Two batteries ride low in a round, dry hull, and we need their carrier, 20 a year. y runs aft from a ring's front face, z up from the hull's axis.

- The ring's bore is 188, and the carrier slides in through it. Four M4 threads lie on a 198 circle, at ±93° and ±114° from the top. A shell closes over the ring and what is screwed to its face; its bore is 212 from y −6 aft.
- Each pack is 61 x 200 x 70 and 1.6 kg. They lie side by side from y 28 to 228, undersides at z −61, with 3 mm pads all round.
- A 3 mm deck rests at z 11.5, with M4 screws at x ±76, y 42, 130 and 218.
- Two rails guide deck and carrier from y 1 to 166, in slots from z 9.5 to 15.1 that end at x ±84.6.
- A 0.94 kg weight hangs from M5 screws at y 38 and 90, its top at z −66.

The vehicle may hang nose down with a 2 g snatch.

This is a bent channel of 2 mm 5052 sheet, which takes tight bends and needs only a laser and a press brake.

The channel is 128 wide inside: two 61 packs and a 3 mm pad on each flank. Its floor lies at z −64, a pad's thickness under the packs. The outer corners reach 91.7 from the axis and pass the 188 bore with 2.3 to spare.

The top edges fold out to x ±84. They carry the deck on six clinch nuts and run in the rails. Two ears at the front fold out to the ring's screws.

A tab at each end, 40 wide and 30 high, stops the packs. In a nose-down snatch they push with 63 N about 18 above the floor: 1,130 N mm on 26.7 mm³ is 42 MPa, against a yield near 190. The front tab is bent up out of a notch in the floor, with 4 mm of relief on each side.

The part in FreeCAD (millimetres):

```python
"""Tray. Here y runs from the ears' front face, 2 ahead of the ring's: each y is 2 more than in the brief."""

import math
import FreeCAD as App
import Part
from FreeCAD import Vector

TRAY_T, TRAY_BEND, TRAY_X, TRAY_L, TRAY_FLOOR, TRAY_TOP, TRAY_FLANGE = 2, 2, 66, 235, -66, 11.5, 84
TRAY_START, TAB_Y, TAB_W, TAB_H, TAB_RELIEF = 6, 25, 40, 30, 4
EAR = [(TRAY_X - TRAY_T, 2), (104, 2, 3), (104, -10), (93, -48, 3), (TRAY_X - TRAY_T, -48)]
RACK_SCREW_R, RACK_SCREW_ANGLES = 99, (93, 114, -93, -114)
DECK_SCREW_X = 76
DECK_SCREW_Y = (44, 132, 220)
KEEL_Y = 66
KEEL_SCREWS = (-26, 26)
X, Y, Z = Vector(1, 0, 0), Vector(0, 1, 0), Vector(0, 0, 1)


def radial(angle):
    return Vector(math.sin(math.radians(angle)), 0, math.cos(math.radians(angle)))


def round_hull(r, y, angle):
    return radial(angle) * r + Y * y


def plain(at, along, d, depth):
    """The bore of a plain hole. It starts 0.5 clear of its face."""
    return Part.makeCylinder(d / 2, depth + 0.5, at - along * 0.5, along)


def outline(points, u_dir=X, v_dir=Y):
    """A face through (u, v) or (u, v, corner radius)."""
    corners = [u_dir * p[0] + v_dir * p[1] for p in points]
    ends, arcs = [], []
    for i, (corner, point) in enumerate(zip(corners, points)):
        if len(point) == 2:
            ends.append((corner, corner))
            arcs.append(None)
            continue
        radius = point[2]
        back = (corners[i - 1] - corner).normalize()
        ahead = (corners[(i + 1) % len(corners)] - corner).normalize()
        half = back.getAngle(ahead) / 2
        reach = radius / math.tan(half)
        start, end = corner + back * reach, corner + ahead * reach
        middle = corner + (back + ahead).normalize() * (radius / math.sin(half) - radius)
        ends.append((start, end))
        arcs.append(Part.Arc(start, middle, end).toShape())
    edges = []
    for i, arc in enumerate(arcs):
        if arc:
            edges.append(arc)
        edges.append(Part.LineSegment(ends[i][1], ends[(i + 1) % len(ends)][0]).toShape())
    return Part.Face(Part.Wire(edges))


def mirrored(half):
    """An outline that is symmetric about u = 0, from its half on the + side."""
    return [*half, *((-p[0], *p[1:]) for p in reversed(half))]


BEND_OUT, TRAY_IN, FLOOR_TOP = TRAY_BEND + TRAY_T, TRAY_X - TRAY_T, TRAY_FLOOR + TRAY_T
TRAY_END, NOTCH_END = TRAY_L - TRAY_START, TAB_Y + BEND_OUT + 2
TRAY_EAR_HOLES = [plain(round_hull(RACK_SCREW_R, 0, a), Y, 4.8, TRAY_T) for a in RACK_SCREW_ANGLES]
TRAY_NUT_HOLES = [plain(Vector(i * DECK_SCREW_X, y, TRAY_TOP), -Z, 5.4, TRAY_T) for i in (1, -1) for y in DECK_SCREW_Y]
TRAY_KEEL_HOLES = [plain(Vector(0, KEEL_Y + y, FLOOR_TOP), -Z, 5.5, TRAY_T) for y in KEEL_SCREWS]


def channel():
    """A bent channel with a flange each side for a deck, and two ears for the ring that carries it."""
    outside = [(TRAY_X, TRAY_FLOOR, BEND_OUT), (TRAY_X, TRAY_TOP - TRAY_T, TRAY_BEND), (TRAY_FLANGE, TRAY_TOP - TRAY_T)]
    inside = [(TRAY_FLANGE, TRAY_TOP), (TRAY_IN, TRAY_TOP, BEND_OUT), (TRAY_IN, FLOOR_TOP, TRAY_BEND)]
    plan = [(TRAY_IN, TRAY_START), (TRAY_IN, 0, BEND_OUT), (110, 0), (110, TRAY_T), (TRAY_X, TRAY_T, TRAY_BEND), (TRAY_X, TRAY_START)]
    ear = outline(plan).translated(Z * -60).extrude(Z * 120)
    ear = ear.common(outline(EAR, X, Z).extrude(Y * TRAY_START))
    part = outline(mirrored(outside + inside), X, Z).translated(Y * TRAY_START).extrude(Y * (TRAY_END - TRAY_START))
    part = part.multiFuse([ear, ear.mirror(Vector(0, 0, 0), X)]).removeSplitter()
    return part.cut(TRAY_EAR_HOLES + TRAY_NUT_HOLES)


tray = channel()
notch_w = TAB_W + 2 * TAB_RELIEF
tray = tray.cut(Part.makeBox(notch_w, NOTCH_END, 70, Vector(-notch_w / 2, 0, -70)))
tabs = []
for face, root, way in ((TAB_Y, NOTCH_END, 1), (TRAY_L, TRAY_END, -1)):
    tab = [(root, TRAY_FLOOR), (face, TRAY_FLOOR, BEND_OUT), (face, TRAY_FLOOR + TAB_H), (face + way * TRAY_T, TRAY_FLOOR + TAB_H),
           (face + way * TRAY_T, FLOOR_TOP, TRAY_BEND), (root, FLOOR_TOP)]
    tabs.append(outline(tab, Y, Z).translated(X * (-TAB_W / 2)).extrude(X * TAB_W))
tray = tray.multiFuse(tabs).removeSplitter()
tray = tray.cut(TRAY_KEEL_HOLES)

result = tray
Part.show(result)
```
